This is the rear half of a 350 g dancing toy's round body; it carries the gearbox and the tail. Measure from the floor (z), the midline (x) and the seam with the front half (y, rearward). The front's rim has radius 26 at z 36, 39 from z 57 to 66, 27 at z 95 and 17 at z 109, with a tongue 1.2 high, 1.1 to 2.1 below the skin. Four 2.6 mm screws join the halves at (±32.3, 51) and (±13.4, 102.3). The gearbox's rear face lies at y 12.2, with 2.2 mm screws at (±21, 87.5) and 3 mm sockets, ending at y 15.2, at (15.5, 80.5) and (-13, 43.5). The tail's 5.4 mm boss, screwed from inside, ends at y 37.2, z 57.5, and may be pulled with 90 N. Waistcoat pegs of 2.6 mm sit at (±17, 72). Arms need openings from z 73.5 to 102.5, back to y 9.5; the neck needs the skin opened along a 39° half-angle cone from z 89. Inside, neck and arms swing to within 4.3 mm of the upper screws' axes. Legs need openings with corners at (±12.5, 27), (±38.5, 38), (±27, 46.5) and (±10.5, 38), back to y 1.7. It must survive 850 mm drops. 200,000 a year.

Drops and a yearly 200,000 point to injection-moulded ABS. I part it at the seam and draw it straight back, so every boss, well and dowel runs along y. The wall is 2.2 mm.

At the rim I cut away the inside for 1.3 mm, which leaves an outer lip of about 1 mm over the front's tongue. The four screws sit in 5.5 mm wells that reach down to seats 2.2 mm from the seam, so 8 mm screws are long enough. The tubes round the upper two wells, 8.1 mm across, stand 2 mm into the neck's cone, but clear the swinging neck and arms by 0.3 mm.

The gearbox is located by two 2.8 mm dowels. Each stands on a rib that stops the socket at y 15.2, so the screws at the top only have to clamp. Their bosses end at y 12.2, on the gearbox's face.

The tail's screw head pulls on 2.2 mm of wall. Under a roughly 4.9 mm head, 90 N shears π × 4.9 × 2.2 = 34 mm², or 2.7 MPa. A 5.6 mm seat outside centres the tail's boss.

CAD program (build123d, mm):

```python
"""Body back."""

import math
from functools import cache
from itertools import accumulate
from build123d import *

WALL = 2.2  # shells
THIN = 1.5  # gearbox walls
RIB = 1.2
DRAFT, BORE_DRAFT = 1.0, 0.6
PLAY = 0.2  # between moulded pieces that move
LEAD = 0.3
LIP = (1.1, 2.1, 1.2)  # tongue of a seam: from and to below the skin, height
BIG_SCREW = dict(long=8, pilot=2.05, clear=2.9, boss=5.4, well=5.5)  # 2.6 tapping screw
SMALL_SCREW = dict(long=6.5, pilot=1.75, clear=2.4, boss=4.6, well=4.8)  # 2.2 tapping screw
PEG = 2.6  # pegs of the trim
BODY = ((0, 30.5), (14, 31.7), (26, 36), (35, 45.3), (39, 57), (39, 66), (36.7, 76), (32.5, 86), (27.3, 95), (23, 101.5), (17, 109), (9, 113.6), (0, 115.2))
NECK_Z = 89  # pivot of the rocker, which carries the head and arms
LEG_Y = -3.3
LEG_T = 6
ROCKER_T = 2.8
BOX_FRONT = ROCKER_T + PLAY  # y of the layers, from the front
OUTPUT_Y, OUTPUT_T, WHEEL_T = BOX_FRONT + THIN + PLAY, 3.6, 2
WHEEL_Y = OUTPUT_Y + OUTPUT_T + PLAY
BOX_SPLIT = WHEEL_Y + WHEEL_T + PLAY
BOX_BACK = BOX_SPLIT + THIN
BOX_MOUNTS = ((21, 87.5), (-21, 87.5))
BOX_DOWELS, DOWEL, DOWEL_L = ((15.5, 80.5), (-13, 43.5)), 2.8, 3  # they locate the gearbox in the back
BODY_SCREWS = ((32.3, 51), (-32.3, 51), (13.4, 102.3), (-13.4, 102.3))
NECK_OPEN = 39  # half angle of the opening, from the pivot
ARMHOLE_Y, ARMHOLE_LOW, ARMHOLE_TOP, ARMHOLE_R = (-7.9, 9.5), 77.2, 102.5, 5.8
SKIRT_WAY = 73.5
LEG_HOLE = ((12.5, 27), (38.5, 38), (27, 46.5), (10.5, 38))
COAT_PEGS_BACK = ((17, 72), (-17, 72))
TAIL_Z = 57.5
TAIL_SEAT = 35


def front(y):
    """A sketch plane at depth y, seen from the front: its x and y are the product's x and z."""
    return Plane.XZ.offset(-y)


def rod(x, z, y0, y1, d, draft=0.0):
    """A boss, peg or hole along y, d across at y0, narrowing toward y1."""
    at, long = Plane((x, y0, z), x_dir=(1, 0, 0), z_dir=(0, y1 - y0, 0)), abs(y1 - y0)
    return Solid.make_cone(d / 2, d / 2 - long * math.tan(math.radians(draft)), long, at) if draft else Solid.make_cylinder(d / 2, long, at)


def bore(x, z, y0, y1, d):
    """A deep hole from its mouth at y0, d across at its middle."""
    return rod(x, z, y0, y1, d + abs(y1 - y0) * math.tan(math.radians(BORE_DRAFT)), BORE_DRAFT)


def peg(x, z, y0, y1, d, draft=0.0, size=LEAD):
    """A rod whose free end, at y1, is chamfered."""
    solid = rod(x, z, y0, y1, d, draft)
    return solid.chamfer(size, None, solid.faces().filter_by(GeomType.PLANE).sort_by(Axis.Y)[-1 if y1 > y0 else 0].edges())


def drawn(sketch, y0, y1, draft=DRAFT):
    """An (x, z) sketch drawn out from y0 to y1, narrowing by its draft."""
    face = sketch.faces()[0]
    face = face if face.normal_at().Z > 0 else -face
    solid = Solid.extrude(face, (0, 0, abs(y1 - y0)))
    if draft:
        solid = solid.draft([f for f in solid.faces() if abs(f.normal_at().Z) < 0.5], Plane.XY, draft)
    return (solid.mirror(Plane.XY) if y1 > y0 else solid).moved(front(y0).location)


def polygon(points, r=0.0):
    face = Face(Wire.make_polygon([Vector(*p) for p in points]))
    return face.fillet_2d(r, face.vertices()) if r else face


def block(x0, x1, z0, z1, y0, y1, draft=DRAFT, r=0.0):
    """A rib, pad or pocket along y, of this size at y0, narrowing toward y1; r rounds its corners."""
    if r:
        return drawn(polygon(((x0, z0), (x1, z0), (x1, z1), (x0, z1)), r), y0, y1, draft)
    long, wide, high = abs(y1 - y0), x1 - x0, z1 - z0
    lean = long * math.tan(math.radians(draft))
    at = Plane((x0, y0, z0)) if y1 > y0 else Plane((x1, y0, z0), x_dir=(-1, 0, 0), z_dir=(0, 0, 1))
    return Solid.make_wedge(wide, long, high, lean, lean, wide - lean, high - lean, at)


def box(x0, x1, y0, y1, z0, z1):
    return Solid.make_box(x1 - x0, y1 - y0, z1 - z0, Plane((x0, y0, z0)))


def one(shape):
    return max(shape.solids(), key=lambda s: s.volume)


def pole_to_pole(points):
    run = [0, *accumulate(math.dist(a, b) for a, b in zip(points, points[1:]))]
    return Edge.make_spline([Vector(*p) for p in points], [Vector(1, 0), Vector(-1, 0)], parameters=run, scale=False)


@cache
def meridian(profile, inset=0.0):
    """Points of an outer form's outline, so far below its skin."""
    line = pole_to_pole(profile)
    spots = [(line.position_at(k / 36), line.tangent_at(k / 36)) for k in range(37)]
    return [(0 if k in (0, 36) else p.X - inset * t.Y, p.Y + inset * t.X) for k, (p, t) in enumerate(spots)]


@cache
def outline(profile, inset=0.0):
    return pole_to_pole(meridian(profile, inset))


@cache
def form(profile, side, inset=0.0):
    """The front (-1) or back (1) half of an outer form, so far below its skin."""
    line = outline(profile, inset)
    half = Face(Wire([line, Edge.make_line(line @ 1, line @ 0)])).rotate(Axis.X, 90)
    return Solid.revolve(half, 180, Axis((0, 0, 0), (0, 0, side)))


def seam_face(profile, inset):
    line = outline(profile, inset)
    return Face(Wire([line, line.mirror(Plane.YZ)]))


def rebate(profile):
    """The seat of the front's tongue, in the back shell."""
    return drawn(seam_face(profile, LIP[0] - 0.08), -1, LIP[2] + 0.1, 0)


def well_tubes(part_form, spots):
    """Tubes that reach from the inside of a back shell to its screws' seats; spots are x, z and y."""
    return [one(rod(x, z, y, 45, BIG_SCREW["well"] + 2.6, -0.5) & part_form) for x, z, y in spots]


def wells(spots, grow=0.0):
    return [rod(x, z, y + WALL - grow, 50, BIG_SCREW["well"] + 2 * grow, -0.6) for x, z, y in spots]


BODY_WELLS = tuple((x, z, 0) for x, z in BODY_SCREWS)


def armhole(side, top, grow=0.0, low=ARMHOLE_LOW):
    corners = [(ARMHOLE_Y[0] - grow, low - grow), (ARMHOLE_Y[1] + grow, low - grow), (ARMHOLE_Y[1] + grow, top + grow), (ARMHOLE_Y[0] - grow, top + grow)]
    face = polygon(corners, ARMHOLE_R).moved(Plane.YZ.offset(15 * side).location)
    return Solid.extrude(face, (45 * side, 0, 0))


def body_openings():
    """Neck, armholes and leg holes, which both shells share."""
    neck = Solid.make_cone(10 * math.tan(math.radians(NECK_OPEN)), 35 * math.tan(math.radians(NECK_OPEN)), 25, Plane((0, 0, NECK_Z + 10), x_dir=(1, 1, 0)))
    leg = drawn(polygon(LEG_HOLE), LIP[2] + 0.5, LEG_Y - LEG_T / 2 - 0.5, 2)
    return [neck, *[armhole(side, ARMHOLE_TOP, low=SKIRT_WAY) for side in (1, -1)], leg, leg.mirror(Plane.YZ)]


def tail_seat(grow=0.0):
    return rod(0, TAIL_Z, TAIL_SEAT + WALL - grow, 45, BIG_SCREW["boss"] + 0.2 + 2 * grow)


skin = form(BODY, 1, WALL / 2)
with BuildPart() as shell:
    add(form(BODY, 1))
    add(form(BODY, 1, WALL), mode=Mode.SUBTRACT)
    add(rebate(BODY), mode=Mode.SUBTRACT)
    add(body_openings(), mode=Mode.SUBTRACT)
    add([one(t & (box(-50, 50, LIP[2] + 0.1, 50, 0, 200))) for t in well_tubes(skin, BODY_WELLS)])
    add([rod(x, z, LIP[2] + 0.2, 0, BIG_SCREW["boss"] - 0.2) for x, z in BODY_SCREWS])
    add([one(rod(x, z, BOX_BACK, 45, SMALL_SCREW["boss"], -0.5) & skin) for x, z in BOX_MOUNTS])
    for x, z in BOX_DOWELS:
        add(one(rod(x, z, BOX_BACK + DOWEL_L, 45, DOWEL, -0.5) & skin))
        add(one(block(x - DOWEL, x + DOWEL, z - RIB / 2, z + RIB / 2, BOX_BACK + DOWEL_L, 45, -0.5) & skin))  # the gearbox stops on this rib
        add(peg(x, z, BOX_BACK + DOWEL_L, BOX_BACK + 0.4, DOWEL))
    add(one(rod(0, TAIL_Z, TAIL_SEAT, 45, 7, -DRAFT) & skin))
    add(wells(BODY_WELLS), mode=Mode.SUBTRACT)
    holes = [rod(x, z, -1, 5, BIG_SCREW["clear"]) for x, z in BODY_SCREWS]
    holes += [bore(x, z, BOX_BACK, BOX_BACK + 6, SMALL_SCREW["pilot"]) for x, z in BOX_MOUNTS]
    holes += [rod(x, z, 25, 45, PEG + 0.1) for x, z in COAT_PEGS_BACK]
    holes += [rod(0, TAIL_Z, 30, 45, BIG_SCREW["clear"]), tail_seat()]
    add(holes, mode=Mode.SUBTRACT)

result = shell.part
```
